This is the right half of a toy dinosaur's head. Datum: the jaw's hinge axis on the middle plane; x to the neck, y up, z to the right.

- Jaw: a 3.75 mm pin, from z = 19.6 to 25.6 on the hinge axis. Outside it sits a cover cap, 18 mm across, with a 3.95 mm peg.
- Left half: screw bosses with 4 mm spigots, 0.9 mm high, at (-67, 0.3), (19, -7) and (31, 24).
- Neck: holes of 3.3 mm at (26.9, 2.7) and (34, 15.9).
- Crown: it closes the top above a line through (-76, 12), (-20, 26), (16, 28) and (48, 33.5). Its 4.6 mm posts end at (-46, 17.6) and (-7, 25.2), with 7.5 mm washers under them.
- Eye lens: from (-75, 4.5) to (9, 15.5), highest at (-14, 21); fitted from inside.
- Jaw spring, of 0.4 mm wire: it hangs on a left-hand post at (-31, 21.5) that reaches z = 3. It must not slip off.

150,000 a year; no side cores.

I treat the half as a shell that opens sideways, so that every pin, hole and opening lies along the mould's pull. It is ABS, 1.8 mm thick.

The jaw's pin turns in a 7.2 mm boss, in the middle of a cheek disc 24 mm across. A 4 mm hole goes right through the boss: the pin uses the inner end, and the cap's peg the outer. A recess of 18.3 mm takes the cap.

Screws go in from this side, through 5 mm wells with 2.5 mm holes. The spigots of the other half enter recesses of 4.2 mm and line up the seam.

Pegs of 3 mm reach into the neck's holes, so closing the skull also fastens the head. In the same way, two shelves, 1.3 mm thick at their edge, close round the crown's posts above their washers, and hold the crown without a visible screw.

A post opposite the spring's own stops at z = 3.2, which leaves 0.2 mm. The spring's 0.4 mm wire can't pass. The openings for eye, mouth and crown have 0.6 degrees of draft.

CAD program (CadQuery, mm):

```python
"""Skull right. Built with z to the right, as in the brief, then mirrored: in the finished solid z points to the left, and the half lies at z < 0."""

import math
import cadquery as cq

WALL = 1.8
DRAFT = 1.5
BORE_DRAFT = 0.55
SCREW_HOLE = 2.5
BOSS_D, SPIGOT_D, WELL_D, WELL_BORE, WELL_FLOOR = 4.6, 4.0, 7.6, 5.0, 2.6
LEAD_IN = 0.3
NECK = (-92, 175)
JAW_PIVOT = (-196, 140)
HEAD_DROOP = 28
NECK_CORE = [(-85.5, -31, -85.5, 6, 20), (-77, -33, -77, 8, 20.5), (-58, -34, -60, 13.5, 22), (-37, -31.5, -41, 19.5, 24), (-18, -28, -20, 26, 27.5), (0, -28.5, 0, 29.2, 33), (12, -27, 12, 26.6, 31)]
HEAD_PEGS = [(-81.5, -20), (-81.5, -5)]
HEAD = [(-83, -5.5, -83, 9, 11.5, 4, 3.2, 0.35), (-74, -5, -74, 15, 13.2, 4, 2.7, 0.32), (-59, -4, -59, 25.5, 17.5, 4, 2.3, 0.28), (-42, -3, -42, 33.5, 22.5, 4, 2.3, 0.26),
        (-20, -6, -20, 39.5, 26.5, 3.5, 2.4, 0.32), (2, -11, 4, 41, 28, 3, 2.5, 0.4), (15, -14, 26, 35.5, 27.5, 2.6, 2.5, 0.46), (24, -14, 44, 29, 25, 2.3, 2.3, 0.5)]
NOSE_DOME = 4
CROWN_TIP = -78.5
CROWN_LINE = [(-100, 6), (-76, 12), (-53, 18.5), (-20, 26), (0, 27.5), (16, 28), (32, 32), (48, 33.5), (64, 35), (82, 38.8), (100, 43)]
CROWN_POSTS, CROWN_SHELF = [(-46, 17.6, 31.4), (-7, 25.2, 35.4)], 1.5  # x, foot and top
EYE = [[(-75, 4.5)], [(-74, 7), (-50, 14.5), (-32, 19.3), (-14, 21), (0, 19.5)], [(9, 15.5)], [(8, 13), (-5, 13.8), (-18, 10.8), (-39, 7)]]
BROW = [[(-44, 15), (-32, 20.6), (-14, 23), (1, 21.5), (13, 15.5)], [(8, 15)], [(-14, 18)]]
MOUTH = [(-47.5, -18), (-46.5, -5), (-38, 2.4), (9, 2.4), (12.4, -1.2), (13, -18)]
CHEEK_D, CHEEK_Z, CAP_D, CAP_PEG = 24, (22.2, 26.2, 30), 18, 4
SKULL_SCREWS = [(-67, 0.3), (19, -7), (31, 24)]
SKULL_HOOK = (-31, 21.5)


def arch(ax, ay, bx, by, depth, na, nb, crest, base, lean, tip):
    """A section that stands on the line a to b at height base and rises by depth, highest at the fraction crest.
    na, nb: 2 is an ellipse, 6 nearly square. lean is the draft of its flanks, tip that of its plane."""
    a, b = cq.Vector(ax, ay), cq.Vector(bx, by)
    top, up, quarters = a + (b - a) * crest, cq.Vector(0, 0, 1) + (b - a).normalized().cross(cq.Vector(0, 0, tip)), []
    for foot, power in ((a, na), (b, nb)):
        q = power / (power - 1)
        reach = (math.cos(math.pi / 6) ** q + 0.5 ** q) ** (1 / q)
        flank, corner, draft = 2 * reach - math.sqrt(3), reach / (math.cos(math.pi / 6) + 0.5), min(lean * depth / (foot - top).Length, 0.4)
        quarters.append([top + (foot - top) * (run * (1 - draft * rise)) + up * (base + depth * rise) for run, rise in ((1, 0), (1, flank), (corner, corner), (flank, 1))])
    poles = quarters[0] + quarters[1][::-1]
    # the curve touches each inner side of its control polygon at the middle
    inner = list(zip(poles[1:-2], poles[2:-1]))
    points = [poles[0], *((p + q) * 0.5 for p, q in inner), poles[-1]]
    tangents = [(poles[1] - poles[0]) * 2, *(q - p for p, q in inner), (poles[-1] - poles[-2]) * 2]
    curve = cq.Edge.makeSpline(points, tangents=tangents, parameters=[float(k) for k in range(len(points))], scale=False)
    return cq.Wire.assembleEdges([curve, cq.Edge.makeLine(poles[-1], poles[0])])


def even(rows, count):
    """Rows at even steps, on curves that pass through the given ones without overshooting them."""
    steps = [math.hypot((math.dist(a[:2], b[:2]) + math.dist(a[2:4], b[2:4])) / 2, b[4] - a[4], b[8] - a[8]) for a, b in zip(rows, rows[1:])]
    rates = [[(v - u) / h for u, v in zip(a, b)] for a, b, h in zip(rows, rows[1:], steps)]
    slopes = [rates[0], *([2 * p * q / (p + q) if p * q > 0 else 0 for p, q in zip(a, b)] for a, b in zip(rates, rates[1:])), rates[-1]]
    out = []
    for i in range(count):
        s, k = i * sum(steps) / (count - 1), 0
        while k < len(steps) - 1 and s > steps[k]:
            s, k = s - steps[k], k + 1
        t, h = s / steps[k], steps[k]
        out.append([(1 + 2 * t) * (1 - t) ** 2 * a + t * (1 - t) ** 2 * h * p + t * t * (3 - 2 * t) * b + t * t * (t - 1) * h * q for a, b, p, q in zip(rows[k], rows[k + 1], slopes[k], slopes[k + 1])])
    return out


def filled(rows):
    """Rows (ax, ay, bx, by, depth, na, nb, crest, base) with what is left off: ellipses, highest in the middle, on z = 0."""
    return [[*r, *(2, 2, 0.5, 0)[len(r) - 5:]] for r in rows]


def slants(rows):
    """For each row: how much longer a way through the wall is at a, at b and at the crest than the wall is thick."""
    out = []
    for k, r in enumerate(rows):
        p, q = rows[max(k - 1, 0)], rows[min(k + 1, len(rows) - 1)]
        across = cq.Vector(r[2] - r[0], r[3] - r[1]).normalized()
        rails = [cq.Vector(q[i] - p[i], q[i + 1] - p[i + 1]) for i in (0, 2)]
        ahead = [max(abs(across.cross(v).z), 1e-6) for v in rails]
        out.append([*(min(v.Length / h, 4) for v, h in zip(rails, ahead)), min(math.hypot(1, (q[4] + q[8] - p[4] - p[8]) / (sum(ahead) / 2)), 4)])
    return out


def hull(rows, inset=0.0, start=None, count=14):
    """Half a smooth body, on z = 0, through rows. start: None leaves that end open, a length closes it with a dome.
    With inset: the room inside, which runs past the parting face and, behind a full wall, past an open end."""
    rows, sink = even(filled(rows), count), max(inset, 0) / 2
    moved = []
    for r, (sa, sb, sc) in zip(rows, slants(rows)):
        u, span = cq.Vector(r[2] - r[0], r[3] - r[1]).normalized() * inset, math.dist(r[:2], r[2:4])
        moved.append([r[0] + u.x * sa, r[1] + u.y * sa, r[2] - u.x * sb, r[3] - u.y * sb, r[4] - inset * sc + sink, r[5], r[6], (r[7] * span - inset * sa) / (span - inset * (sa + sb)), r[8] - sink])
    rows = moved
    for way, dome in ((1, start), (-1, None)):
        rows = rows[::way]
        r, s = rows[:2]
        out = cq.Vector(r[3] - r[1], r[0] - r[2]).normalized()
        ahead = out.dot(cq.Vector(r[0] + r[2] - s[0] - s[2], r[1] + r[3] - s[1] - s[3])) / 2
        if dome:
            top = cq.Vector(r[0], r[1]) + cq.Vector(r[2] - r[0], r[3] - r[1]) * r[7]
            closing = min(max((math.dist(s[:2], s[2:4]) / math.dist(r[:2], r[2:4]) - 1) * (dome - inset) / abs(ahead), 0), 0.4)
            begun = closing / (1 - closing)  # the dome carries on the body's slope
            for f in (0.96, 0.87, 0.74, 0.56, 0.36, 0.14):
                rise = (dome - inset) * (math.sqrt(1 - f * f * (1 - begun ** 2)) - begun) / (1 - begun)
                a, b = (top + (cq.Vector(*p) - top) * f + out * math.copysign(rise, ahead) for p in (r[:2], r[2:4]))
                rows = [[a.x, a.y, b.x, b.y, (r[4] - sink) * f + sink, *r[5:]], *rows]
        else:
            rows[0] = [u + (u - v) * max(inset - 1, 0) / abs(ahead) for u, v in zip(r, s)]
        rows = rows[::way]
    if start:
        rows = even(rows, count + 6)
    slope = math.tan(math.radians(DRAFT))
    tips = [math.copysign(slope, ahead) * (1 - 2 * k / (len(rows) - 1)) for k in range(len(rows))]
    return cq.Solid.makeLoft([arch(*r, slope * max(s[:2]), tip) for r, s, tip in zip(rows, slants(rows), tips)])


def contour(runs, z=0.0, grow=0.0):
    """A closed outline at height z, grown outward. runs: each a spline from one corner to the next."""
    ring = [cq.Vector(*p) for run in runs for p in run]
    turn = math.copysign(1, sum(p.cross(q).z for p, q in zip(ring, ring[1:] + ring[:1])))
    moved = []
    for p, q, r in zip(ring[-1:] + ring, ring, ring[1:] + ring[:1]):
        m, n = (v.normalized().cross(cq.Vector(0, 0, turn)) for v in (q - p, r - q))
        moved.append(q + (m + n) * (grow / max(1 + m.dot(n), 0.25)) + cq.Vector(0, 0, z))
    moved.append(moved[0])
    edges, i = [], 0
    for run in runs:
        j = i + len(run)
        edges.append(cq.Edge.makeLine(moved[i], moved[j]) if j == i + 1 else cq.Edge.makeSpline(moved[i:j + 1]))
        i = j
    return cq.Wire.assembleEdges(edges)


def corners(*points):
    return [[p] for p in points]


def prism(points, z0, z1, grow=0.0, draft=0.0):
    """The outline drawn from z0 to z1; it narrows by draft on the way."""
    return cq.Solid.makeLoft([contour(points, z0, grow), contour(points, z1, grow - abs(z1 - z0) * math.tan(math.radians(draft)))], True)


def post(x, y, d, z0, z1, draft=0.7):
    """A round post that is d across at z1, and widens by draft toward z0."""
    foot, way, high = cq.Vector(x, y, z0), cq.Vector(0, 0, math.copysign(1, z1 - z0)), abs(z1 - z0)
    if not draft:
        return cq.Solid.makeCylinder(d / 2, high, foot, way)
    return cq.Solid.makeCone(d / 2 + high * math.tan(math.radians(draft)), d / 2, high, foot, way)


def rib(x0, y0, x1, y1, z0, z1, draft=0.7):
    """A block that has these sizes at z1, and widens by draft toward z0."""
    return prism(corners((x0, y0), (x1, y0), (x1, y1), (x0, y1)), z1, z0, draft=-draft)


def turned(profile, x=0, y=0):
    """A body of revolution from corners (radius, height) about the upright axis at x, y."""
    return cq.Workplane("XZ", origin=(x, y, 0)).polyline(profile).close().revolve(360, (0, 0), (0, 1)).val()


def peg(x, y, d, z0, z1, draft=BORE_DRAFT, lead=LEAD_IN):
    """A post with a lead-in at its end, z1."""
    high, r, way = abs(z1 - z0), d / 2, math.copysign(1, z1 - z0)
    return turned([(0, z0), (r + high * math.tan(math.radians(draft)), z0), (r, z1 - way * lead), (r - lead, z1), (0, z1)], x, y)


def polar(radius, angle, about=(0, 0)):
    return (about[0] + radius * math.cos(math.radians(angle)), about[1] + radius * math.sin(math.radians(angle)))


neck_core = hull([(*r, 2.3, 2.2) for r in NECK_CORE])


def core_height(x, y):
    line = cq.Edge.makeLine(cq.Vector(x, y, -5), cq.Vector(x, y, 60))
    return round(max(v.Z for v in line.intersect(neck_core).Vertices()), 1)


def core_shoulder(at):
    """How high the shoulder of a peg stands, to clear the neck core all round."""
    return max(core_height(*polar(BOSS_D / 2, 45 * k, at)) for k in range(8)) + 0.15


HEAD_ON_NECK = cq.Location((JAW_PIVOT[0] - NECK[0], JAW_PIVOT[1] - NECK[1], 0), (0, 0, 1), HEAD_DROOP)
SKULL_PEGS = [(HEAD_ON_NECK.inverse * cq.Location((x, y, 0))).toTuple()[0][:2] for x, y in HEAD_PEGS]


def head_form(inset):
    return hull(HEAD, inset, start=NOSE_DOME, count=16)


def above_crown_line():
    line = [(x, y + 0.01) for x, y in CROWN_LINE]
    return prism([line[:-1], line[-1:], [(line[-1][0], 90)], [(line[0][0], 90)]], -1, 60, draft=-0.6)


def mouth():
    return prism(corners(*MOUTH), -1, 40, -0.01, draft=-0.6)


def eye_outline():
    return prism(EYE, 3, 40, -0.15, draft=-0.6)


def skull_half():
    """Open at the top, the eye and the mouth; the jaw turns in its cheek discs."""
    kept = [post(x, y, WELL_D, 70, -2) for x, y in SKULL_SCREWS]
    kept += [rib(CROWN_TIP - 3, 10.3, CROWN_TIP + 6, 20, 20, -2)]
    kept += [post(x, y, BOSS_D, 60, core_shoulder(at)).fuse(peg(x, y, 3, 30, 14)) for (x, y), at in zip(SKULL_PEGS, HEAD_PEGS)]
    for x, foot, _ in CROWN_POSTS:  # close round the crown's posts
        bore = cq.Solid.makeCylinder((BOSS_D + 0.2) / 2, 5, cq.Vector(x, foot - 1, 0), cq.Vector(0, 1, 0))
        kept.append(rib(x - 4, foot + 0.25, x + 4, foot + CROWN_SHELF, 28, -2, 0.55).cut(bore))
    kept += [post(*SKULL_HOOK, 2.9, 30, 3.2, BORE_DRAFT)]  # the spring hangs on the left post, and the right one keeps it there
    inside, middle, outside = CHEEK_Z

    part = (
        cq.Workplane(obj=head_form(0))
        .union(head_form(-0.6).intersect(prism(BROW, 5, 40, draft=1)))
        .cut(head_form(WALL).cut(*kept))
        .cut(above_crown_line())
        .cut(mouth())
        .cut(eye_outline())
        .union(turned([(0, inside), (CHEEK_D / 2, inside), (CHEEK_D / 2 + 0.05, middle), (CHEEK_D / 2 - 0.1, outside), (0, outside)]))
        .cut(post(0, 0, CAP_D + 0.3, outside + 1, inside + WALL, 1.5).cut(post(0, 0, 7.2, inside, outside - 1.2, 1.5)))
        .cut(post(0, 0, CAP_PEG, inside - 1, middle, 0.7))
        .cut(post(0, 0, CAP_PEG, middle, outside, 0))
    )
    # Counterbores from outside, each with its screw hole and a recess for the other half's spigot.
    for x, y in SKULL_SCREWS:
        part = (
            part.cut(post(x, y, WELL_BORE, 70, WELL_FLOOR))
            .cut(post(x, y, SCREW_HOLE, -1, 4, 0))
            .cut(post(x, y, SPIGOT_D + 0.2, -1, 1, 0))
        )
    return part


result = skull_half().mirror("XY")
```
